Design the right side and rear end of a drone battery's case. Another panel forms the left side and the front.

Origin: middle of the case, at its underside; y to the rear. The case is 110 wide and 560 long, and the next one stands 26 mm away. M4 screws enter from the side at y ±200, 14 mm up through the base's edge and 173 mm up, all into the cell module. A cover comes down outside to 165 mm. The base sheet is 1.5 mm thick.

An 80 mm fan with a 76 mm bore sits inside the rear end, 120 mm up, with screws on a 71.5 mm square, and blows out. Air should enter near the front, without letting a finger in. The other panel's 15 mm return lies inside this part at the front edge. The joint there passes on a 110 N pull from a handle centred 90 mm up, 120 mm between its feet.

Side and end in one folded sheet save a corner joint. I use 5052-H32, 0.8 mm thick, because it bends tightly and the cell module inside supports it at the screws. It runs from the base sheet to 182 mm up, so the cover overlaps it by 17 mm and sheds rain. At the rear left corner a 15 mm lap tucks in behind the other panel.

All openings are cut by laser before folding. Air enters through fourteen slots in two rows near the front, and leaves through nine slots whose lengths follow the fan's round bore. Every slot is 5 mm wide, too narrow for a finger.

Three 3.3 mm holes along the front edge take blind rivets at 30, 90 and 150 mm, the same span as the handle's feet. Each then carries about 37 N of the pull. The small lap is folded first, while there is still room for the tool, and the part is painted afterwards.

CAD program (CadQuery, mm):

```python
"""Pack wall. Right side and rear end, with the fan's grille."""

import math
import cadquery as cq

WALL_T = 0.8
THIN_BEND = 1  # inside radius in sheet to 1 mm
PACK_W = 110
PACK_L = 560
PACK_BASE_T = 1.5
HANDLE_Z = 90
HANDLE_PITCH = 120
PACK_WALL_H = 182
PACK_LAP = 15
PACK_SCREW_Y, PACK_SCREW_Z = 200, (14, 173)
SEAM_RIVETS, SEAM_IN, RIVET_HOLE = 3, 8, 3.3  # blind rivets in the front lap carry the handle's pull into the right side
PACK_FAN_SCREWS = 71.5
PACK_FAN_BORE = 76
PACK_FAN_Z = 120
LOUVRE_W, LOUVRE_PITCH, INLET_Y, INLET_SLOTS, INLET_L, INLET_Z = 5, 8, -236, 7, 58, (58, 124)  # slots too narrow for a finger
CLEAR = {3: 3.4, 4: 4.5, 5: 5.5, 6: 6.6, 8: 9}  # clearance holes
BOTH = (1, -1)


def grid(size):
    return [(i * size[0] / 2, j * size[1] / 2) for i in BOTH for j in BOTH]


def mirrored(values):
    return [s * v for v in values for s in BOTH]


SEAM_Y, SEAM_Z = PACK_L / 2 - SEAM_IN, [HANDLE_Z + HANDLE_PITCH * (k / (SEAM_RIVETS - 1) - 0.5) for k in range(SEAM_RIVETS)]
PACK_FAN_HOLES = [(x, PACK_FAN_Z + z) for x, z in grid((PACK_FAN_SCREWS,) * 2)]


def pack_wall(inlet_y, end_openings, seam_y):
    """One side and one end; its lap tucks in behind the other wall."""
    corner, height = THIN_BEND + WALL_T, PACK_WALL_H - PACK_BASE_T
    start, end = WALL_T - PACK_L / 2, PACK_L / 2 - corner
    side, rear, lap = PACK_W / 2, PACK_L / 2, WALL_T - PACK_W / 2  # outer faces
    wall = (
        cq.Workplane("XY", origin=(0, 0, PACK_BASE_T))
        .moveTo(side, start)
        .lineTo(side, end)
        .tangentArcPoint((-corner, corner))
        .lineTo(lap + corner, rear)
        .tangentArcPoint((-corner, -corner))
        .lineTo(lap, rear - PACK_LAP)
        .lineTo(lap + WALL_T, rear - PACK_LAP)
        .lineTo(lap + WALL_T, end)
        .tangentArcPoint((THIN_BEND, THIN_BEND))
        .lineTo(side - corner, rear - WALL_T)
        .tangentArcPoint((THIN_BEND, -THIN_BEND))
        .lineTo(side - WALL_T, start)
        .close()
        .extrude(height)
    )
    side_openings = (
        cq.Workplane("YZ")
        .pushPoints([(y, z) for y in mirrored([PACK_SCREW_Y]) for z in PACK_SCREW_Z])
        .circle(CLEAR[4] / 2)
        .pushPoints([(seam_y, z) for z in SEAM_Z])
        .circle(RIVET_HOLE / 2)
        .center(inlet_y, sum(INLET_Z) / 2)
        .rarray(LOUVRE_PITCH, INLET_Z[1] - INLET_Z[0], INLET_SLOTS, 2)
        .slot2D(INLET_L, LOUVRE_W, 90)
        .extrude(PACK_W)
    )
    return wall.cut(side_openings).cut(end_openings)


openings = cq.Workplane("XZ")
for k in range(-4, 5):
    length = round(math.sqrt(PACK_FAN_BORE**2 - (2 * k * LOUVRE_PITCH)**2))
    openings = openings.pushPoints([(k * LOUVRE_PITCH, PACK_FAN_Z)]).slot2D(length, LOUVRE_W, 90)
openings = openings.pushPoints(PACK_FAN_HOLES).circle(CLEAR[4] / 2).extrude(-PACK_L)

result = pack_wall(INLET_Y, openings, -SEAM_Y)
```
